Please design the holder for a steering-angle encoder. It hangs shaft up beside a ring gear, and its pinion's mesh has only about 0.2 mm of backlash, so the axis must stay put. Forces are a few newtons.

Datum: the encoder's axis and its upward flange face.

- Encoder: Ø15 pilot 3 mm high, body Ø37 below the flange, two M2.5 screws 20 mm either side, ears 45.5 mm over all.
- Pinion: turns from 9 mm above the datum upward.
- Tray: an upright face 64 mm wide, 38.84 mm behind the axis, with M5 threads at ±12 mm, 8.5 mm below the datum.
- A steel sector sweeps past between 4.5 and 12.5 mm above the datum, over the space next to the tray. It stops 32 mm either side of the centre line.

The hall is dusty and its floor is washed. Yearly need: 100.

One piece of 6061-T6, milled and anodised, makes the distance from tray face to encoder pilot a single machined size. That distance sets the backlash.

The top plate is 8 mm thick and leaves 1 mm under the pinion. It lies at the sector's height, so its width matters. At 46 mm it just covers the encoder's ears and keeps 9 mm from the sector at either end of the swing. Its front is rounded about the encoder's axis.

A foot 8 mm thick and 16 mm deep hangs down against the tray, with two 5.5 mm holes for the M5 screws. It stands 12 mm from the encoder's body, so the screws go in before the encoder does.

The pilot bore has a 0.5 mm lead-in. Three M2.5 threads lie 20 mm from the axis, and the encoder uses the two at the sides.

CAD program (CadQuery, mm):

```python
"""Encoder bracket. About the encoder's axis; z = 0 is the face that the encoder hangs from."""

import math
import cadquery as cq


def polar(radius, angle):
    return radius * math.cos(math.radians(angle)), radius * math.sin(math.radians(angle))


def circle_of(count, diameter, start=0):
    return [polar(diameter / 2, start + 360 * k / count) for k in range(count)]


CLEARANCE = {2.5: 2.7, 3: 3.4, 4: 4.5, 5: 5.5, 6: 6.6, 8: 9, 10: 11, 12: 13.5}
EDGE, MOUTH = 0.5, 0.3  # lead-in on seats and edges; on tapped and reamed holes
BLOCK_Y = -110
SLEW_MODULE = 1.75
SLEW_TEETH = 160
SLEW_SHIFT = 0.5
SENSOR_TEETH = 8
SENSOR_SHIFT = 0.55
ENCODER_Y = -SLEW_MODULE * ((SLEW_TEETH + SENSOR_TEETH) / 2 + SLEW_SHIFT + SENSOR_SHIFT)
ENCODER_SCREW_R = 20
ENCODER_SCREWS = circle_of(2, 2 * ENCODER_SCREW_R)
BRACKET_HOLES = [*ENCODER_SCREWS, (0, -ENCODER_SCREW_R)]
ENCODER_PILOT_D = 15
BRACKET_W, BRACKET_T, BRACKET_Z = 46, 8, 268.5
FOOT_T = 8
FOOT_H = 16
FOOT_SCREW_X = (-12, 12)
FOOT_SCREW_Z = 260

BRACKET_REACH = BLOCK_Y - ENCODER_Y
BRACKET_FOOT_SCREWS = [(x, FOOT_SCREW_Z - BRACKET_Z) for x in FOOT_SCREW_X]

plate = (
    cq.Workplane("XY")
    .moveTo(-BRACKET_W / 2, BRACKET_REACH)
    .lineTo(-BRACKET_W / 2, 0)
    .threePointArc((0, -BRACKET_W / 2), (BRACKET_W / 2, 0))
    .lineTo(BRACKET_W / 2, BRACKET_REACH)
    .close()
    .extrude(BRACKET_T)
    .faces(">Z")
    .workplane(origin=(0, 0, 0))
    .hole(ENCODER_PILOT_D)
    .pushPoints(BRACKET_HOLES)
    .hole(2.5)
)
plate = plate.faces("<Z").edges(cq.selectors.RadiusNthSelector(0)).chamfer(MOUTH)
plate = plate.faces("<Z").edges(cq.selectors.RadiusNthSelector(1)).chamfer(EDGE)

foot = (
    cq.Workplane("XZ", origin=(0, BRACKET_REACH, 0))
    .moveTo(0, -FOOT_H / 2)
    .rect(BRACKET_W, FOOT_H)
    .pushPoints(BRACKET_FOOT_SCREWS)
    .circle(CLEARANCE[5] / 2)
    .extrude(FOOT_T)
)

result = plate.union(foot)
```
